Each moving contact blade of a 400 A transfer switch passes 200 A to a fixed copper shoe through six rope braids, each 4.5 mm across with 10.5 mm² of copper, and 36,000 end pieces a year are needed to gather the six at either end. Measured from the mid-plane of the jaw that two blades form, the piece is centred 10.3 mm out, with its twin as far out on the other side; on a blade it meets the end of a leg that spans 3.5 to 9.5 mm and is 14 mm long in the braids' direction, and on the shoe it butts against an upright side 8 mm high. The blade's end swings 49° at each of 6,000 transfers, and live metal should keep 12.7 mm of air from an earthed flywheel that comes within 32.4 mm of the mid-plane.

Six braids bring 63 mm² of copper, and their loose ends must become one block that can be brazed to a blade or a shoe. Soft flat oval copper tube does this: a length is sawn off, slipped over the strands and pressed in a die.

Pressed to 18 × 8 mm with a 1.5 mm wall, it has a bore of 15 × 5 mm, or 70 mm², so the strands fill 63/70 = 90% of it. The height matches the shoe's 8 mm side, and twins 20.6 mm apart keep 2.6 mm between them. The flat sides, 10 mm wide, give the blade's leg a face to be brazed to, over 4.2 mm of its 6 mm thickness. The 18 mm length covers the leg's 14 mm and runs on 4 mm toward the braids.

The flywheel limits the width. The outer edge lies 19.3 mm from the mid-plane, which leaves 13.1 mm of air. A flatter piece of 19.4 × 7.6 mm would reach 20.0 mm and leave 12.4 mm, 0.3 mm short. Pressing keeps a tube's girth, and 18 × 8 mm is 45.1 mm round, so the tube is 16 × 11.5 mm with the same wall.

The model, in OpenSCAD, shows the piece as pressed:

```openscad
// Braid ferrule. Pressed flat round the ends of six braids, which leave along +y.

$fn = 96;

ferrule_wall = 1.5;
ferrule = [18, 18, 8];  // as pressed, from 16 x 11.5 tube; the flywheel limits the width
eps = 0.01;

module slot_overall(width, height) {
    hull()
        for (side = [-1, 1])
            translate([side * (width - height) / 2, 0])
                circle(d = height);
}

// It lies on z = 0, along +y. x = 0 is its own middle, 10.3 mm from the jaw's mid-plane.
module oval_tube(width, length, height) {
    translate([0, length, height / 2])
        rotate([90, 0, 0])
            difference() {
                linear_extrude(length)
                    slot_overall(width, height);
                translate([0, 0, -eps])
                    linear_extrude(length + 2 * eps)
                        slot_overall(width - 2 * ferrule_wall, height - 2 * ferrule_wall);
            }
}

oval_tube(ferrule[0], ferrule[1], ferrule[2]);
```
